- Holds a cable socket under the floor plate of a washing robot, so that a limit switch can be unplugged from outside the body.
- Socket: M12 × 1 thread, pushed through from behind against its 15 mm flange. Its nut is 18 mm across flats, its plug 17 mm in diameter, ending 49 mm ahead of the socket's flange.
- Position: socket axis level and pointing forward, 17.5 mm below the plate's underside.
- A chassis tube runs alongside; its face is 16.5 mm from the socket's axis, its underside 35 mm below the plate. Nothing should hang lower than the tube.
- Load: 100 N on the plug, from a tug at the cable or a knock.
- Floor spray and disinfectant.
- 30 a year.

A flat tab of 3 mm S235, laser-cut and welded by its top edge to the floor plate, is enough; nothing needs a fold. It is painted together with the plate, as bare S235 would rust in the spray and disinfectant. The hole is 12.5 mm, 17.5 mm below that edge, which leaves about 7 mm between the nut's corners and the plate.

The tab is 26 mm wide. That backs the whole nut and still leaves 3.5 mm to the chassis tube for the weld. It ends 30.5 mm below the plate, above the tube's underside, so the tube takes knocks from the floor first. The two lower corners are rounded to 6 mm.

A 100 N knock down on the plug's tail is the worst case: 100 × 49 = 4,900 Nmm on 26 × 3² / 6 = 39 mm³, or 126 N/mm².

The model, in FreeCAD:

```python
"""Socket tab.

The origin is on the socket's axis, in the tab's rear face; Y points up and Z forward. The plate's underside is at Y = 17.5.
front_socket_at, rail_z and base_z are places on the robot, whose own z runs up from the floor.
"""

import FreeCAD as App
import Part
from FreeCAD import Vector

socket_hole = 12.5
front_socket_at = (300, 145, 70)
socket_tab_t = 3
tube = 35
rail_z = 70
base_z = rail_z + tube / 2

up = base_z - front_socket_at[2]
tab = Part.makeBox(26, 13 + up, socket_tab_t, Vector(-13, -13, 0))
lower_corners = [e for e in tab.Edges
                 if abs(e.CenterOfMass.z - socket_tab_t / 2) < 1e-6 and e.CenterOfMass.y < 0]
tab = tab.makeFillet(6, lower_corners)

result = tab.cut(Part.makeCylinder(socket_hole / 2, socket_tab_t))
Part.show(result)
```
